- Stops a 6.5 kg battery pack from sliding fore and aft in a mobile robot. One sits at each end of the pack.
- The pack stands on a steel base plate. Its end face is flat and 136 mm wide, with all edges rounded to 3 mm. The case is plastic, 112 mm high, and its length varies a little from pack to pack.
- Datum: the middle of the pack's end face, at plate level. The plate has two M4 threads 5.5 mm out from that face and 16 mm to each side.
- Load: a stop at 1.4 m/s² down a 5° ramp, about 15 N.
- The front one comes out each time the battery is changed.
- 3,000 a year, for dry indoor use.

Fifteen newtons is nothing for a block this size, so fit and handling decide. The chock must close up against packs of slightly different length without marking the case. Acetal does that: it is smooth, it doesn't conduct, and it survives repeated screwing.

It is 48 × 11 × 12 mm. The lowest 3 mm of the pack is rounded away, so a height of 12 leaves 9 mm bearing on the flat face. The two holes are 5 mm for M4 screws, which lets the chock be pushed 0.5 mm either way before tightening, and 3 mm of material remains beside each hole.

I laser cut the outline from 12 mm plate, with corners of 2 mm, and drill the holes in a jig. The shape is too plain to pay for a mould.

The model, in build123d:

```python
"""Battery chock. Pushed against the foot of the battery, it takes the load of braking.

The origin is the middle of the chock's underside, 5.5 mm out from the pack's end face; x runs along that face and z up.
"""

from build123d import *

SIDES = (1, -1)
CLEAR = {3: 3.4, 4: 4.5, 5: 5.5, 6: 6.6}
CHOCK, CHOCK_HOLES = (48, 11, 12), [(s * 16, 0) for s in SIDES]


def dots(points, d):
    with BuildSketch() as s:
        with Locations(*points):
            Circle(d / 2)
    return s.sketch


with BuildPart() as p:
    with BuildSketch():
        RectangleRounded(*CHOCK[:2], 2)
        add(dots(CHOCK_HOLES, CLEAR[4] + 0.5), mode=Mode.SUBTRACT)
    extrude(amount=CHOCK[2])

result = p.part
```
